- Half of one wall of a six-sided garden tub, at a corner where a roof post is bolted on. Two are glued edge to edge, one above the other; heights below are from that seam.
- The wall's inner face is 164.8 mm from the tub's axis. It meets the next walls at 120°.
- A stile covers the outer 20.8 mm of the outer face at each end. The wall is fixed to the stiles only within 30 mm of the seam.
- At one end a 6 mm bolt passes, at 30° to the wall's normal, its centre 8.7 mm from the end of each face. It is 77 mm from the seam in the upper board and 64 mm in the lower. It draws the post against the wall's inner face, on a strip from 12.7 to 17.3 mm from the end of that face.
- A rim covers the top edge. Its rebate, open to the inside of the tub, reaches 8.5 mm outward from the wall's inner face, from 124 to 130 mm above the seam.
- Outdoors; timber here swings by eight points of moisture.
- One part should serve above and below, and at either post.
- 20,000 a year.

The bolt has to pass without pinning the board, which must be free to swell away from its seam.

- **Material:** spruce strip, 8 mm thick to enter the 8.5 mm rebate. Both ends are sawn at 30° off square, so that neighbouring walls close.
- **Width:** 126 mm. The edge stands 2 mm inside the rebate, and about 3 mm of swelling still leaves 1 mm.
- **Notch:** routed, open at the end, 40 mm high and 18 mm deep from the long point. The stile covers 20.8 mm, so it stays hidden from outside. A closed hole would leave a weak sliver of end grain. But the bolt still squeezes the board between post and stile, so as drawn the board is not free to swell. Tightening gently is no cure: when wet, the 50 mm or so of timber under the bolt swells by about 1.2 mm and tightens it again. The plain nut must give way to a nylon-insert lock nut, turned back one and a quarter turns (1.25 mm) once the post is seated; the post then has that much play at each bolt.
- **One part for all places:** the notch is at mid-width, from 43 to 83 mm from the seam. It takes the bolt at 64 or 77 mm, with at least 3 mm to spare above and below, and the board can be turned round for the other post.
- The notch's inner corners have a 5 mm radius, which a router bit leaves anyway.

The part in CadQuery (millimetres):

```python
"""Post board. z is 0 at mid-width, 63 mm from the seam."""

from math import cos, radians, tan
import cadquery as cq

POST_T = 18
POST_W = 30
POST_X = 175
POST_BEVEL = 4
SIDES = 6
BOARD_W = 126
BOARD_T = 8
NOTCH_L, NOTCH_DEPTH, NOTCH_R = 40, 18, 5  # behind the stile, where a post bolt passes clear of the wall
MITRE = 180 / SIDES
COS_M, TAN_M = cos(radians(MITRE)), tan(radians(MITRE))
INNER_CORNER = POST_X + POST_T / 2 + (POST_W / 2 - POST_BEVEL) * TAN_M
WALL_IN = INNER_CORNER * COS_M
BOARD_END = (WALL_IN + BOARD_T) * TAN_M


def mitred(outline):
    """One side of the hexagon, from its section: x outward from the wall's inner face, y along the wall."""
    wedge = (
        cq.Workplane("XY")
        .polyline([(-WALL_IN, 0), (WALL_IN, -2 * WALL_IN * TAN_M), (WALL_IN, 2 * WALL_IN * TAN_M)])
        .close()
        .extrude(BOARD_W, both=True)
    )
    return cq.Workplane("XZ").polyline(outline).close().extrude(WALL_IN, both=True).intersect(wedge)


BOARD_SECTION = [(0, -BOARD_W / 2), (BOARD_T, -BOARD_W / 2), (BOARD_T, BOARD_W / 2), (0, BOARD_W / 2)]


def make_wall_board():
    return mitred(BOARD_SECTION)


notch = (
    cq.Workplane("YZ")
    .center(-BOARD_END, 0)
    .rect(2 * NOTCH_DEPTH, NOTCH_L)
    .extrude(BOARD_T)
    .edges("|X")
    .fillet(NOTCH_R)
)

result = make_wall_board().cut(notch)
```
